- Frame that carries a disc of woven wire cloth across the inlet of a turbomolecular pump. The cloth, with 2.8 mm openings, does the guarding; the frame keeps it off the rotor.
- Yearly need: 1,500.
- Seat: a ledge in the casing, 300 mm inside and 318 mm outside, with six M3 threads on a 308.3 mm circle, every 60° from 0°.
- Above: the cloth with its 0.8 mm rim and the screw heads must stay below the flange face, 13 mm over the ledge.
- Below: rotor blades turn at 25,000 rpm, 11 mm under the ledge.
- Load: a hand pressing on the middle with 100 N, or an inrush of air.
- Flow: the pump is estimated at 2,600 L/s open and must keep 2,000 L/s with frame and cloth fitted.
- Surroundings: high vacuum, chlorine and fluorinated gases.

Every square millimetre of frame costs pumping speed, yet the cloth must not sag into the blades. Narrow ribs set on edge serve both: 3 mm wide and 4.76 mm deep.

Six bars cross at the centre and make twelve spokes. A ring at 180 mm diameter ties them halfway out, and a 40 mm disc joins them in the middle. Together they cover about 75 cm² of the 707 cm² throat, or 11%.

With 100 N on the middle, each bar carries 16.7 N. Taken as simply supported, it bends 16.7 x 300³ / (48 x 193,000 x 27) = 1.8 mm, well short of the 11 mm to the rotor. At the edge of the disc the stress is 8.33 x 130 / 11.3 = 96 MPa.

The frame is flat, so it is laser cut from one stainless sheet, with no welds to trap gas. Its 316.6 mm outside drops into the 318 mm recess, and six 3.4 mm holes take the M3 screws.

The part in CadQuery (millimetres):

```python
"""Inlet screen. The spoked frame under the mesh."""

import cadquery as cq

INLET_R = 159
THROAT_R = 150
SCREEN_R = INLET_R - 0.7
SCREEN_T = 4.76
RIBS = 12
RIB_W = 3
SCREEN_SCREWS = (6, (THROAT_R + SCREEN_R) / 2)

screen = cq.Workplane("XY").circle(20).extrude(SCREEN_T)
for outer, inner in ((SCREEN_R, THROAT_R), (90, 90 - RIB_W)):
    screen = screen.union(
        cq.Workplane("XY").circle(outer).circle(inner).extrude(SCREEN_T)
    )

rib = cq.Workplane("XY").box(
    2 * THROAT_R + 2, RIB_W, SCREEN_T, centered=(True, True, False)
)
for k in range(RIBS // 2):
    screen = screen.union(rib.rotate((0, 0, 0), (0, 0, 1), 360 * k / RIBS))

count, radius = SCREEN_SCREWS
screws = (
    cq.Workplane("XY")
    .polarArray(radius, 0, 360, count)
    .circle(1.7)
    .extrude(SCREEN_T)
)
screen = screen.cut(screws)

result = screen
```
